- Hangs a stepper motor under the floor of a 3D printer. The motor's shaft is the lead screw that lifts the bed.
- Datum: the screw's axis, and the floor's underside.
- Motor: 42.3 mm square, centring boss 22 mm across and 2 mm high, four M3 threads on a 31 mm square, screw 8 mm across.
- Four posts with M3 threads hang from the floor and end 8.5 mm under it, on a rectangle of 30 mm across by 58 mm front to back.
- Thrust along the screw: 200 N downward at most.
- Toward the cabinet's side there are 26 mm of room from the axis.
- Dry electronics bay; 400 a year.

The motor's threads point up and the posts' threads point down, so one flat plate between them does the job: laser-cut 2 mm steel, powder-coated, with no fold.

It is 46 x 70 mm. The width just covers the motor and stays inside the 26 mm of room. The length carries the post holes past the motor's body, where a key reaches their screws from below. A 22.2 mm hole centres the motor by its boss, and all eight screw holes are 3.4 mm.

The thrust bends the plate between motor screws and posts, 29 - 15.5 = 13.5 mm apart. Half of 200 N on that lever is 1,350 N mm. At the weakest section, through the large hole, 23.8 mm of width remain: 1,350 / (23.8 x 2² / 6) = 85 MPa. DC01 bears that, even without help from the motor's face.

The part in build123d (millimetres):

```python
"""Z motor plate. The screw's axis is x = y = 0, with x across and y front to back; z = 0 is the plate's underside, on the motor's face, 10.5 under the floor's underside."""

from build123d import *

MOTOR_HOLES = 31
PILOT = 22
Z_PLATE = (46, 70, 2)
Z_PLATE_POSTS = (30, 58)
CLEAR = {2: 2.4, 3: 3.4, 4: 4.5}
SIDES = (-1, 1)


def square(a, b=None):
    """The four corners of a hole pattern."""
    return [(sx * a / 2, sy * (b or a) / 2) for sx in SIDES for sy in SIDES]


with BuildPart() as plate:
    with BuildSketch():
        RectangleRounded(*Z_PLATE[:2], 3)
        Circle(PILOT / 2 + 0.1, mode=Mode.SUBTRACT)
        with Locations(*square(MOTOR_HOLES), *square(*Z_PLATE_POSTS)):
            Circle(CLEAR[3] / 2, mode=Mode.SUBTRACT)
    extrude(amount=Z_PLATE[2])

result = plate.part
```
